Where a robot's arm meets its torso, two half collars close round the shoulder's bracket. A coloured ring has to hold them together and mark the joint.

Along the joint's axis, from the bracket's mounting face, the collar is 130 mm in diameter between 1 and 10 mm. The torso's panel ends at 0 and does not turn; the arm's barrel begins at 22. The bracket has two M3 threads, opposite each other, 5 mm up and starting 47 mm from the axis, and the collars have clearance holes in line with them. The ring carries no load but its screws. 200 a year are needed.

Since the two threads point outward through the collars, the same screws can hold ring and collars together. Two M3 × 25 screws pass through the ring and end 5.8 mm deep in the bracket.

The ring is 130.7 mm inside, which leaves 0.35 mm round the collar for paint and for halves that don't close perfectly. Outside it is 136 mm, enough to stand proud as a visible band. It runs from 1 to 9 mm, so it stays 1 mm clear of the fixed panel. The screw heads sit in 6.2 mm recesses, with 0.85 mm of ring left under them, and stand 1.2 mm proud. Beside recesses of 6.8 mm, the 8 mm wide ring would keep only 0.6 mm, and its broken edges would thin that to nothing at the outside, which is too little for sintered PA12. At 6.2 mm it keeps 0.9 mm beside them, which the broken edges taper to 0.3 mm only over the outermost 0.6 mm, and there is 0.35 mm round the 5.5 mm heads.

A thin plain ring in these numbers doesn't pay for a mould, so it is sintered in PA12 and painted. Its outer edges are broken by 0.6 mm.

CAD program (FreeCAD, mm):

```python
"""Shoulder ring."""

import math
import FreeCAD as App
import Part
from FreeCAD import Vector

X, Y, Z = Vector(1, 0, 0), Vector(0, 1, 0), Vector(0, 0, 1)


def polar(r, angle):
    return r * math.cos(math.radians(angle)), r * math.sin(math.radians(angle))


def lifted(spots, height):
    return [s * App.Placement(Vector(0, 0, height), App.Rotation()) for s in spots]


def half_section(points):
    """The face that a round piece is revolved from, through points (diameter, z)."""
    corners = [Vector(d / 2, 0, z) for d, z in points]
    return Part.Face(Part.makePolygon(corners + corners[:1]))


def holes(part, spots, diameter, depth):
    """Plain holes, down from each spot."""
    for s in spots:
        hole = Part.makeCylinder(diameter / 2, depth, Vector(0, 0, -depth))
        part = part.cut(hole.transformed(s.toMatrix()))
    return part


def screw_ways(part, seats, size, under, over, head):
    """Clearance under each seat and room for the head above it; head: that room's diameter."""
    part = holes(part, seats, size + 0.5, under + 0.5)
    return holes(part, lifted(seats, over), head, over)


def radial(r, angles, z):
    """Places at radius r round the z axis, at height z, looking outward."""
    return [App.Placement(Vector(*polar(r, a), z), App.Rotation(Z, Vector(*polar(1, a), 0))) for a in angles]


COLLAR_SCREWS = radial(47, (90, 270), 5)


def blue_ring(inner, outer, z0, z1, seats, head):
    c = 0.6  # chamfer of the outer edges
    profile = half_section([
        (inner, z0),
        (outer - 2 * c, z0),
        (outer, z0 + c),
        (outer, z1 - c),
        (outer - 2 * c, z1),
        (inner, z1),
    ])
    ring = profile.revolve(Vector(0, 0, 0), Z, 360)
    return screw_ways(ring, seats, 3, 5, 5, head)


COLLAR_SEATS = lifted(COLLAR_SCREWS, 19.2)


def make_shoulder_ring():
    return blue_ring(130.7, 136, 1, 9, COLLAR_SEATS, 6.2)  # leaves 0.9 of the ring beside each recess


result = make_shoulder_ring()
Part.show(result)
```
